On the base of a welding robot, a hand lever sits across the top of an upright spindle. Something has to hold the lever at its height and keep it from rocking.

Measured up from the spindle's shoulder:
- The shoulder is Ø15.9. Above it the spindle is Ø11.96.
- The lever is an 18 mm round bar. Its underside has a flat at 13.5 mm, 22.5 mm long and about 14 mm wide, bored 12 mm for the spindle.
- A pin through lever and spindle carries the turning, so this part carries none.
- A hand may press down or pull up on the lever's end with 150 N, 120 mm from the axis: 18 N m of tipping.
- It is handled with dirty gloves beside welding spatter.

We need 900 a year.

With the turning left to the pin, this is a plain spacer under compression: a sleeve turned from free-cutting steel bar, 13.5 mm long, with a 12 mm bore that slides over the spindle.

The outside diameter is the real choice. At Ø22 the sleeve uses nearly the whole 22.5 mm length of the lever's flat. But it stands on the spindle's shoulder, whose own 0.5 mm chamfer leaves a seat that ends 7.5 mm from the axis. There the tipping load is 18,000 / 7.5 = 2.4 kN, the same as for a sleeve only as wide as the shoulder. The extra width helps only once the sleeve has tilted through its 0.04 mm of play and its bore braces it on the spindle: then the lever can bear on the sleeve's chamfered edge, 10.5 mm out, with 18,000 / 10.5 = 1.7 kN.

The bore's lower end has a 0.5 mm chamfer, so it goes easily over the spindle and clears the corner at the shoulder. The outer edges are chamfered too, 1.5 mm below and 0.5 mm above, as hands pass close by.

The model, in CadQuery:

```python
"""Lever hub. z = 0 is the face the base stands on; the spindle's shoulder is at LEVER_HUB_Z."""

import cadquery as cq

LEAD = 0.5  # lead-in chamfer
SPINDLE_TIP = 12
LEVER_Z = 96
LEVER_FLAT = 5.5
LEVER_HUB_D, LEVER_HUB_Z = 22, 77

r, bore, top = LEVER_HUB_D / 2, SPINDLE_TIP / 2, LEVER_Z - LEVER_FLAT

result = (
    cq.Workplane("XY", origin=(0, 0, LEVER_HUB_Z))
    .circle(r)
    .circle(bore)
    .extrude(top - LEVER_HUB_Z)
    .faces("<Z")
    .edges(cq.selectors.RadiusNthSelector(0))
    .chamfer(LEAD)
    .faces("<Z")
    .edges(cq.selectors.RadiusNthSelector(-1))
    .chamfer(1.5)
    .faces(">Z")
    .edges(cq.selectors.RadiusNthSelector(-1))
    .chamfer(LEAD)
)
```
